Design the front journal bearing of a dicing spindle whose shaft floats on air. Datum: the shoulder at the inner end of its seat, counting forward; angles from the horizontal, anticlockwise seen from the blade.

- Seat in a stainless housing: 38 bore, 70 long.
- Journal: 27.98 across, 60,000 rpm, with a film of 0.010 a side.
- Load: 206 N sideways, from 100 N at the blade.
- Air at 0.55 MPa arrives from a drilling on top (90°), 37 from the shoulder.
- A duct at 298°, 64 from the shoulder, takes air from round the bush on to the nose.
- Spent air can leave at 272°, 36 from the shoulder.
- The shaft may touch down if air fails.
- Feed passages must be washable before fitting.
- 1,500 a year.

Over 28 × 69 mm, 206 N is a mean pressure of 0.107 MPa, 19% of the supply, so one bush of nearly the full seat length is enough. Tin bronze is kind to the journal if it touches down.

The bush is turned, drilled in an indexing jig and ground to 38.04 mm, for a dry shrink fit 0.04 tight. Shrinking closes the bore, so it is honed to 28 mm afterwards, in the housing.

Four rows of twenty 0.15 mm holes feed the film. A 1.2 mm drill from outside leaves only about 0.5 mm to be drilled fine. Outside, each row lies in a ring groove 2 wide, and a slot along the top joins the grooves to the supply. The last row lies at 64 mm, so its groove also feeds the nose duct.

A groove 3 wide at 36 mm, vented at 272°, parts the bore into two bearings.

CAD program (build123d, mm):

```python
"""Front bush. z runs forward along the axis, y is up; the shoulder of the seat lies at z = 72."""

import math
from build123d import *

EDGE = 0.3  # broken edges
SHRINK = 0.04  # interference of shrunk and pressed seats
BODY = 64
HALF = BODY / 2
FRONT_VENT = 272
JET_D, JET_L = 0.15, 0.8  # feed holes without pockets
JOURNAL_D = 28
BUSH_SEAT = 38
FRONT_BUSH_Z = (72, 141)
RESERVOIR_D = 36
FRONT_ROWS = (77, 102, 114, 136)
RING_W, FEED_SLOT_W = 2, 4  # in the housing each row lies in a ring groove; a slot along the top joins these to the cross drilling
JETS, JET_LEAD_D = 20, 1.2
FRONT_SPLIT = 108
SPLIT_D = 31
SPLIT_W = 3
SPLIT_VENT_D = 2.8
UP, DOWN = (Align.CENTER, Align.CENTER, Align.MIN), (Align.CENTER, Align.CENTER, Align.MAX)
TOP = Plane((0, HALF, 0), x_dir=(0, 0, 1), z_dir=(0, 1, 0))  # x along the spindle, y across


def polar(r, angle, z=0):
    return r * math.cos(math.radians(angle)), r * math.sin(math.radians(angle)), z


def radial(r, angle, z):
    """A place on a round face, looking outward."""
    return Plane(polar(r, angle, z), x_dir=(0, 0, 1), z_dir=polar(1, angle)).location


def sink(d, depth):
    Cylinder(d / 2, depth, align=DOWN, mode=Mode.SUBTRACT)


def drilled(d, depth):
    """A hole that ends in the point of a 118 degree drill."""
    sink(d, depth)
    with Locations((0, 0, -depth)):
        Cone(0, d / 2, 0.3 * d, align=DOWN, mode=Mode.SUBTRACT)


def band(z, width):
    return z - width / 2, z + width / 2


def groove(root, start, end):
    """The room of a groove round the axis."""
    with BuildSketch(Plane.XY.offset(start)) as ring:
        Circle(root)
        Circle(root / 2, mode=Mode.SUBTRACT)
    return extrude(ring.sketch, end - start, mode=Mode.PRIVATE)


def end_edges(piece):
    """All edges of a piece's first and last faces along z."""
    return [edge for end in (0, -1) for edge in piece.edges().group_by(Axis.Z)[end]]


JET_ANGLES = [(k + 0.5) * 360 / JETS for k in range(JETS)]
JET_LEAD_L = (RESERVOIR_D - JOURNAL_D) / 2 - JET_L


def journal_bush(blank, rings, split, vent, more_rows=()):
    """Bores a bush, and gives it its air ways."""
    with BuildPart() as bush:
        add(blank)
        with Locations((0, 0, split)):
            Hole(JOURNAL_D / 2)
            Cylinder(SPLIT_D / 2, SPLIT_W, mode=Mode.SUBTRACT)
        chamfer(end_edges(bush), EDGE)
        add([groove(RESERVOIR_D, *band(z, RING_W)) for z in rings], mode=Mode.SUBTRACT)
        with BuildSketch(TOP):
            SlotCenterPoint(((rings[0] + rings[-1]) / 2, 0), (rings[-1] - RING_W / 2, 0), FEED_SLOT_W)
        extrude(amount=RESERVOIR_D / 2 - HALF, mode=Mode.SUBTRACT)
        with Locations(radial(HALF, vent, split)):
            sink(SPLIT_VENT_D, HALF)
        with Locations([radial(RESERVOIR_D / 2, a, z) for z in more_rows + rings for a in JET_ANGLES]):
            drilled(JET_LEAD_D, JET_LEAD_L)
            sink(JET_D, JET_LEAD_L + 2 * JET_L)
    return bush.part


with BuildPart() as blank:
    with Locations((0, 0, FRONT_BUSH_Z[0])):
        Cylinder((BUSH_SEAT + SHRINK) / 2, FRONT_BUSH_Z[1] - FRONT_BUSH_Z[0], align=UP)

result = journal_bush(blank.part, FRONT_ROWS, FRONT_SPLIT, FRONT_VENT)
```
